- Purpose: close the access opening at the shoulder end of a robot's upper arm, through which the joint's screws are tightened.
- Datum: the milled face round the opening, on the shoulder axis.
- The face is 183 mm across. The opening is 130 mm in diameter, in a wall 14 mm thick, with a chamfered mouth.
- Four M5 threads, 10 mm deep, lie on a 152 mm circle at 45 degrees.
- Inside, reach no further than 10 mm from the face, to leave room for wiring.
- Outside, stay within 12 mm of the face.
- Fine foam dust and water jets: IP65. It has to come off for service after years, without harm to the paint.
- It turns with the arm, about the shoulder axis.
- 40 needed each year.

Sealing in the bore suits this opening better than sealing on the face, because the squeeze then doesn't depend on how tight the screws are. An 8 mm spigot of 129.9 mm carries a 3 mm O-ring in a groove 125.2 mm in diameter. In the 130 mm bore the ring has 2.4 mm of room, a squeeze of 20 %.

Such a ring sticks with time. With a groove under the rim for a flat tool, whoever pries there pries against the arm's face, and can harm the paint at its edge, 6 mm away. So the cap has no such groove, but two M5 threads right through its 9 mm, on the 152 mm circle at 0 and 180 degrees. Two M5 x 16 screws in them jack it 7 mm off the face, which frees the ring, as its groove ends 5.8 mm below the face. They press on bare metal, 13 mm from the paint.

The cap is turned from 6061-T6 bar, 170 mm across and 9 mm thick, with a bevelled rim. Four 5.5 mm holes have 9.5 mm counterbores, 5.3 mm deep, so the heads don't stand out.

I leave it solid, at about 0.82 kg. It is centred on the shoulder axis, so its weight puts no torque on the joint.

CAD program (CadQuery, mm):

```python
"""Large arm cap."""

import cadquery as cq

CLEAR = {5: 5.5}
ARM_CAP_T, ARM_CAP_SPIGOT, ARM_RING_CORD = 9, 8, 3
opening, d, pcd, ring = 130, 170, 152, 124

# From the crown down: rim, seat at z = 0, and the spigot with its O-ring groove.
spigot, groove = opening - 0.1, ring + 1.2
near, far = (way * (ARM_RING_CORD / 2 + 0.3) - ARM_CAP_SPIGOT / 2 for way in (1, -1))
arm_cap_profile = [  # (diameter, height)
    (0, ARM_CAP_T),
    (d - ARM_CAP_T * 0.6, ARM_CAP_T),
    (d, ARM_CAP_T * 0.7),
    (d, 0),
    (spigot, 0),
    (spigot, near),
    (groove, near),
    (groove, far),
    (spigot, far),
    (spigot, 0.7 - ARM_CAP_SPIGOT),
    (spigot - 1.4, -ARM_CAP_SPIGOT),
    (0, -ARM_CAP_SPIGOT),
]

part = (
    cq.Workplane("XZ")
    .polyline([(diameter / 2, z) for diameter, z in arm_cap_profile])
    .close()
    .revolve(360, (0, 0, 0), (0, 1, 0))
)

part = (
    part.faces(">Z")
    .workplane(origin=(0, 0, ARM_CAP_T))
    .polarArray(pcd / 2, 45, 360, 4)
    .cboreHole(CLEAR[5], 9.5, 5.3)
)

# Threads for the two M5 x 16 screws that jack the cap off its seat.
part = (
    part.faces(">Z")
    .workplane(origin=(0, 0, ARM_CAP_T))
    .polarArray(pcd / 2, 0, 360, 2)
    .hole(5)
)

result = part
```
